This leg stands at the rear left corner of a bedside table and carries up to 410 N, on a 35 mm round floor pad, in a heated bedroom; 3,000 are needed a year. Measured up from its lower end, both inner faces take a shelf rail (30 mm thick, 95 to 131 mm, set 2 mm back from the outer face) and an 18 mm panel (318 to 526 mm, set 1 mm back), while the face toward the front also takes a drawer runner (318 to 358 mm) and a kicker (498 to 526 mm), both starting 19 mm in from the side face. The table top rests on it at 526 mm, and the shelf is notched round it, 0.2 mm clear of both inner faces, with a 2 mm corner radius.

Pine is strong enough by far: 410 N over the 35 mm pad is 0.43 N/mm². I make the leg 55 mm square, which gives the runner and kicker 36 mm of end bearing.

Both inner faces taper to 42 mm at the foot, still wider than the pad. The taper starts at 95 mm, just where the shelf rails begin, so every joint meets a square face and the rails keep square ends.

Twelve 8 mm dowel holes, 16 mm deep, hold the neighbours: seven in one face and five in the other. They end 39 mm from the opposite outer face. The holes nearest to that depth, for the runner and kicker, reach only 33 mm, so holes from the two faces never meet.

The long edges are rounded 1.5 mm, apart from the inner one along the taper. Above the taper, the rounding lets the inner corner enter the shelf's notch. The leg is crosscut, tapered on the router, bored and painted.

The part in CadQuery (millimetres):

```python
"""Rear left leg."""

import cadquery as cq

HEIGHT = 564
LEG, FOOT, EASE = 55, 42, 1.5
PANEL_H, SETBACK = 208, 1
PANEL_T, RAIL_H = 18, 28
SHELF_Z, SHELF_RAIL_H, SHELF_SETBACK = 133, 36, 2
PAD_T = 2
TOP_T = 36
DOWEL_D = 8
DOWEL_DEPTH = 16
PANEL_DOWELS = [(PANEL_T / 2, PANEL_H / 2 + 80 * i) for i in (-1, 0, 1)]
SHELF_DOWELS = [(9, 18), (21, 9)]
TRACK_DOWELS = [(10, RAIL_H / 2)]  # in runners and kickers
TOP_Z = HEIGHT - TOP_T
PANEL_Z, UPPER_RAIL_Z, SHELF_RAIL_Z = TOP_Z - PANEL_H, TOP_Z - RAIL_H, SHELF_Z - SHELF_RAIL_H
LEG_L, TAPER_L = TOP_Z - PAD_T, SHELF_RAIL_Z - PAD_T
INSIDE = SETBACK + PANEL_T


def leg_holes(face):
    """Dowel positions in an inner face, which lists its members as (setback, height, dowels)."""
    return [(back + y, up + z - PAD_T) for back, up, ds in face for y, z in ds]


BACK_FACE = [(SHELF_SETBACK, SHELF_RAIL_Z, SHELF_DOWELS), (SETBACK, PANEL_Z, PANEL_DOWELS)]
SIDE_FACE = BACK_FACE + [(INSIDE, z, TRACK_DOWELS) for z in (PANEL_Z, UPPER_RAIL_Z)]

leg = cq.Workplane("XY").box(LEG, LEG, LEG_L, centered=False).edges("|Z and >X and >Y").fillet(EASE)

for plane in ("XZ", "YZ"):
    taper = cq.Workplane(plane).polyline([(FOOT, 0), (LEG, 0), (LEG, TAPER_L)]).close().extrude(LEG, both=True)
    leg = leg.cut(taper)

leg = (
    leg.edges()
    .filter(lambda e: min(e.Center().x, e.Center().y) < EASE and e.Center().z < LEG_L - EASE)
    .fillet(EASE)
)

side_dowels = (
    cq.Workplane("YZ", origin=(LEG, 0, 0))
    .pushPoints(leg_holes(SIDE_FACE))
    .circle(DOWEL_D / 2)
    .extrude(-DOWEL_DEPTH)
)
back_dowels = (
    cq.Workplane("XZ", origin=(0, LEG, 0))
    .pushPoints(leg_holes(BACK_FACE))
    .circle(DOWEL_D / 2)
    .extrude(DOWEL_DEPTH)
)

result = leg.cut(side_dowels).cut(back_dowels)
```
